Eight thin copper cylinders stand one inside another on this plate, inside a vacuum capacitor. The plate joins them to the terminal cap behind it.

Heights are from the cap's flat flange, z = 0, positive towards the cylinders.

- Cap: flat land from 21.4 to 30.6 mm diameter; a turned register of 32.5 mm diameter reaches back to z = -1.5, where the cap begins to flare. Its hollow stud opens at the centre.
- Cylinders: outside diameters from 58 mm down to 24.4 mm in 4.8 mm steps. All their feet lie in one plane, with 0.75 mm outer corners. The foot ring of the smallest is 19.7 mm inside.
- Where neighbouring feet meet, at diameters 53.2, 48.4 and so on to 24.4 mm, seven ring-shaped pockets close against the plate. No pocket may stay closed.
- Both cap and cylinders must be centred within 0.05 mm. They are brazed in dry hydrogen, where a grooved jig holds the stud and the cylinders' free edges on one axis.
- Surrounding glass: 62 mm bore, to be cleared by 1 mm.
- 70 A rms at radio frequency; 450 °C bake.
- 3,000 a year.

Current and heat both pass through, so the plate is copper. It is oxygen-free because the hydrogen of the brazing furnace cracks copper that holds oxide. The feet need one flat seat, while the cap needs a locating ridge on the other side. Pressing that ridge from sheet would leave a hollow under the feet between about 33 and 47 mm diameter. I cut a disc by laser and turn both sides, which keeps the ridge solid.

The web is 1 mm thick. The ridge stands 1.5 mm high and is bored 0.03 mm a side over the register. On the front, a rim 0.5 mm thick rises 1.5 mm above the seat and takes the 58 mm cylinder with the same gap, which suits a braze. Each gap can reach 0.05 mm a side, so the two fits alone could leave cap and cylinder 0.1 mm apart; it is the jig that centres them, and the inner cylinders too. The rim's inner corner matches the foot's 0.75 mm radius, and its top edges are rounded against arcing. At 59.1 mm over the rim, it clears the glass by 1.47 mm.

Ten holes of 4 and 5 mm, on four circles, break into all seven ring pockets. A 14 mm centre bore vents the stud.

CAD program (CadQuery, mm):

```python
"""Lower plate.

Cylinders are numbered inwards from 1, the 58 mm one: the odd ones stand on this plate,
the even ones between them, on the facing plate. n is the largest on the plate.
"""

import cadquery as cq

DRUM_D = 58
CYLINDER_T = 0.25
GAP = 0.95
PITCH = CYLINDER_T + GAP
FOOT_R = 0.75
BRAZE_GAP = 0.03  # a side: 0.01 to 0.05, between diameters that are ironed or turned to within 0.02
PLATE_T = 1
PLATE_BORE = 14  # vents the stud
RIM_H, RIM_T, RIM_R = 2.5, 0.5, 0.5
RIM_EDGE_R = 0.2  # against arcing
RIDGE_H, RIDGE_CREST_D, RIDGE_FOOT_D, RIDGE_R = 1.5, 39, 47, 1.5
VENT_ANGLE = 70
VENTS = [  # they open all seven ring pockets: count, diameter, cylinders of both plates in from the largest, first angle
    (2, 4, 3, VENT_ANGLE - 60),
    (4, 5, 6, VENT_ANGLE),
    (2, 4, 9, VENT_ANGLE - 30),
    (2, 5, 12, VENT_ANGLE + 45),
]
REGISTER_D = 32.5  # turned on the flange's corner, it enters the plate's ridge


def cylinder_r(n):
    return DRUM_D / 2 - (n - 1) * PITCH


def seat_r(n):
    """Inside the rim of the plate whose largest cylinder is n."""
    return cylinder_r(n) + BRAZE_GAP


n = 1

bore, register, seat, rim = PLATE_BORE / 2, REGISTER_D / 2 + BRAZE_GAP, seat_r(n), seat_r(n) + RIM_T
corners = [
    (RIDGE_CREST_D / 2, -RIDGE_H),
    (RIDGE_FOOT_D / 2, 0),
    (rim, 0),
    (rim, RIM_H),
    (seat, RIM_H),
    (seat, PLATE_T),
]
radii = [RIDGE_R, RIDGE_R, RIM_R, RIM_EDGE_R, RIM_EDGE_R, FOOT_R]

profile = cq.Sketch().polygon(
    [(register, -RIDGE_H), *corners, (bore, PLATE_T), (bore, 0), (register, 0), (register, -RIDGE_H)]
)
for (x, z), r in zip(corners, radii):
    profile = profile.vertices(cq.selectors.NearestToPointSelector((x, z, 0))).fillet(r).reset()

plate = cq.Workplane("XZ").placeSketch(profile).revolve(360, (0, 0, 0), (0, 1, 0))
for count, d, inward, angle in VENTS:
    vents = (
        cq.Workplane("XY")
        .polarArray(cylinder_r(n + inward), angle, 360, count)
        .circle(d / 2)
        .extrude(2 * RIM_H, both=True)
    )
    plate = plate.cut(vents)

result = plate
```
